- Job: close a gripper's air cylinder from below and carry the robot interface.
- Datum: robot face at height 0, central axis. Positions are (outward, sideways) along the direction named.
- Housing: joint face at 5.5, round 93 with flats; cylinder mouth 56.5. M4 threads at (35, ±13) along 0, 120 and 240°. A 3 mm pin at (37, 10) along 300° stands out 3.5. A 2.2 air hole at (35, 9) along 60° has its own 5 × 1 O-ring, seated in the housing's joint face. Slots for 4 mm switches, 4.2 round and open 3 wide to the flank, come down at (31.5, 15) along 60° and (31.5, −15) along 180°, and must run on through this part.
- Piston: rim 54.6 across must stop at height 6.7, pressing with 1,800 N; its 26 mm hub reaches down to 3.5.
- Air at 8 bar arrives through a 2.5 hole in the joint face at (29.5, −9) along 60°, and must get under the piston.
- Robot: M8 screws on a 75 circle at 60, 180, 300°; 5 mm dowels on it at 0 and 120°; M5 air ports at (16, −9) and (35, 9) along 60°.
- Coolant outside. 300 a year.

This plate has to seal, stop the piston and locate the robot within a few millimetres of height. It is milled from 6061-T6 and hard anodised. Joint face, pilot, groove and duct are cut in one set-up, so that they agree.

The 56.4 mm pilot fills the cylinder's mouth and rises to 6.7, where its rim stops the piston: 1,800 N on a ring from 50 to 54 mm is about 6 MPa. Inside the rim the face is 0.5 mm lower, so air reaches the whole piston. A 27 mm pocket takes the hub with 0.5 mm to spare and leaves a 3 mm floor.

A duct 2.5 mm wide leads from the air hole at (29.5, −9) through the rim. The O-ring groove, 2 × 1.15 mm, runs round the pilot and loops outward round that hole, so one 1.5 mm cord seals both. The M4 heads are countersunk to leave the robot face flat.

The model, in CadQuery:

```python
"""Bottom cover."""

import math
import cadquery as cq

ARMS = (0, 120, 240)
FLANKS = (60, 180, 300)
PORT_FLANK, BACK_FLANK, NAME_FLANK = FLANKS
EDGE = 0.3  # broken edges and lead-ins
CORE = {3: 2.5, 4: 3.3, 5: 4.2, 6: 5.0, 8: 6.8}
CLEAR = {3: 3.4, 4: 4.5, 6: 6.6, 8: 8.5}
BASE_D = 93
JAW_FLAT = 42.3
FLANK_FLAT = 43.3
BODY_Z = 5.5
MOUNT_R = 37.5
MOUNT_M = 8
LOCATE_D = 5  # H7 for two ISO 8734 dowels
LOCATE_ARMS = ARMS[:2]
MOUTH_D = 56.5
MOUTH_Z = 6.7
PISTON_STROKE = 11.6
PILOT_D, PILOT_H = MOUTH_D - 0.1, MOUTH_Z - BODY_Z  # with room for two hard coats
RELIEF_D, RELIEF_DEPTH = 50, 0.5  # lets air under the piston, which stops on the pilot's rim
HUB_ROOM_D, HUB_ROOM_Z = 27, 3  # takes the piston's hub
BASE_GROOVE_D, BASE_GROOVE_W, BASE_GROOVE_DEPTH = 60.2, 2, 1.15
BASE_LOOP_R, BASE_LOOP_REACH = 4.7, 34  # the groove's loop round the riser of port A
BASE_M = 4
BASE_SCREW_AT = (35, 13)
CLOCK_PIN_AT = (37, 10)  # on the nameplate's flank
NOTCH_W, NOTCH_DEPTH, NOTCH_ARM = 9, 5, ARMS[2]
PISTON_Z = BODY_Z + PILOT_H
PISTON_H = 9
PISTON_OVER = 0.3  # left under the roof at the top of the stroke
ROOF_Z = PISTON_Z + PISTON_H + PISTON_STROKE + PISTON_OVER
PIN_D = 3
PIN_SLIP_D = PIN_D + 0.03
PORT_M = 5
PASSAGE_D = 2.5
PORT_A, PORT_B = (-9, 9.5), (9, ROOF_Z)  # across the flank, height
RISER_A = (29.5, PORT_A[0])  # from port A down to a duct in the bottom cover, which leads under the piston
DUCT_TO, DUCT_Z = 21.5, 3.7
BASE_PORT_A, BASE_PORT_B = (16, PORT_A[0]), (35, PORT_B[0])
SWITCH_D, SWITCH_SLOT_W = 4.2, 3
SWITCH_X, SWITCH_Y = 31.5, 15
SWITCH_SLOTS = ((PORT_FLANK, SWITCH_Y), (BACK_FLANK, -SWITCH_Y))
SINK_D = {4: 9.4, 6: 13.8}


def turned(angle, x, y=0):
    """The point (x, y) of an arm or flank that faces along angle."""
    c, s = math.cos(math.radians(angle)), math.sin(math.radians(angle))
    return x * c - y * s, x * s + y * c


def from_below(points):
    return [(x, -y) for x, y in points]


MOUNT_HOLES = [turned(a, MOUNT_R) for a in FLANKS]
LOCATE_HOLES = [turned(a, MOUNT_R) for a in LOCATE_ARMS]
BASE_SCREWS = [turned(a, BASE_SCREW_AT[0], side * BASE_SCREW_AT[1]) for a in ARMS for side in (-1, 1)]
BASE_PORTS = [turned(PORT_FLANK, *p) for p in (BASE_PORT_A, BASE_PORT_B)]
RISER = turned(PORT_FLANK, *RISER_A)
DUCT_MIDDLE = turned(PORT_FLANK, (RISER_A[0] + DUCT_TO) / 2, RISER_A[1])
CLOCK_PIN = turned(NAME_FLANK, *CLOCK_PIN_AT)


def base_body():
    """A round with flats under the jaws and on the flanks."""
    jaw_flats = cq.Workplane().polygon(3, 4 * JAW_FLAT).extrude(BODY_Z).rotate((0, 0, 0), (0, 0, 1), FLANKS[0])
    flank_flats = cq.Workplane().polygon(3, 4 * FLANK_FLAT).extrude(BODY_Z)
    return cq.Workplane().circle(BASE_D / 2).extrude(BODY_Z).intersect(jaw_flats).intersect(flank_flats)


def base_ring_line():
    """The middle of the bottom O-ring's groove: a circle with a loop round the riser of port A."""
    r, loop = BASE_GROOVE_D / 2, BASE_LOOP_REACH - BASE_LOOP_R
    leaves = math.degrees(math.acos((r - BASE_LOOP_R) / loop))
    x, y = turned(leaves, BASE_LOOP_R)
    return (
        cq.Workplane(origin=(0, 0, BODY_Z))
        .transformed(rotate=(0, 0, math.degrees(math.atan2(RISER[1], RISER[0]))))
        .moveTo(*turned(leaves, r))
        .threePointArc((-r, 0), turned(-leaves, r))
        .lineTo(loop + x, -y)
        .threePointArc((BASE_LOOP_REACH, 0), (loop + x, y))
        .close()
    )


cover = base_body().faces("<Z or >Z").edges().chamfer(EDGE)
notch = (
    cq.Workplane()
    .moveTo(*turned(NOTCH_ARM, JAW_FLAT))
    .slot2D(2 * NOTCH_DEPTH, NOTCH_W, NOTCH_ARM)
    .extrude(BODY_Z)
)
cover = cover.cut(notch)
for flank, y in SWITCH_SLOTS:
    length = BASE_D / 2 - SWITCH_X
    slot = (
        cq.Workplane()
        .moveTo(SWITCH_X, y)
        .circle(SWITCH_D / 2)
        .extrude(BODY_Z)
        .moveTo(SWITCH_X + length / 2, y)
        .rect(length, SWITCH_SLOT_W)
        .extrude(BODY_Z)
        .rotate((0, 0, 0), (0, 0, 1), flank)
    )
    cover = cover.cut(slot)

# Pilot in the cylinder's mouth, which is also the piston's lower stop, and the seal groove round it
pilot = (
    cq.Workplane(origin=(0, 0, BODY_Z))
    .circle(PILOT_D / 2)
    .extrude(PILOT_H)
    .faces(">Z")
    .edges()
    .chamfer(EDGE)
)
groove = (
    base_ring_line()
    .offset2D(BASE_GROOVE_W / 2)
    .extrude(-BASE_GROOVE_DEPTH)
    .cut(base_ring_line().offset2D(-BASE_GROOVE_W / 2).extrude(-BASE_GROOVE_DEPTH))
)
relief = cq.Workplane(origin=(0, 0, PISTON_Z)).circle(RELIEF_D / 2).extrude(-RELIEF_DEPTH)
hub_room = cq.Workplane(origin=(0, 0, HUB_ROOM_Z)).circle(HUB_ROOM_D / 2).extrude(PISTON_Z - HUB_ROOM_Z)
cover = cover.union(pilot).cut(groove).cut(relief).cut(hub_room)

# Duct from the riser of port A, through the pilot's rim
duct = (
    cq.Workplane(origin=(0, 0, DUCT_Z))
    .moveTo(*DUCT_MIDDLE)
    .slot2D(RISER_A[0] - DUCT_TO + PASSAGE_D, PASSAGE_D, PORT_FLANK)
    .extrude(PISTON_Z - DUCT_Z)
)
cover = (
    cover.cut(duct)
    .copyWorkplane(cq.Workplane(origin=(0, 0, BODY_Z)))
    .pushPoints([CLOCK_PIN])
    .cskHole(PIN_SLIP_D, PIN_SLIP_D + 2 * EDGE, 90)
)

# Robot face
cover = (
    cover.copyWorkplane(cq.Workplane(cq.Plane(origin=(0, 0, 0), xDir=(1, 0, 0), normal=(0, 0, -1))))
    .pushPoints(from_below(MOUNT_HOLES))
    .hole(CLEAR[MOUNT_M])
    .pushPoints(from_below(LOCATE_HOLES))
    .cskHole(LOCATE_D, LOCATE_D + 2 * EDGE, 90)
    .pushPoints(from_below(BASE_SCREWS))
    .cskHole(CLEAR[BASE_M], SINK_D[BASE_M], 90)
    .pushPoints(from_below(BASE_PORTS))
    .cboreHole(CORE[PORT_M], PORT_M, BODY_Z)
)

result = cover
```
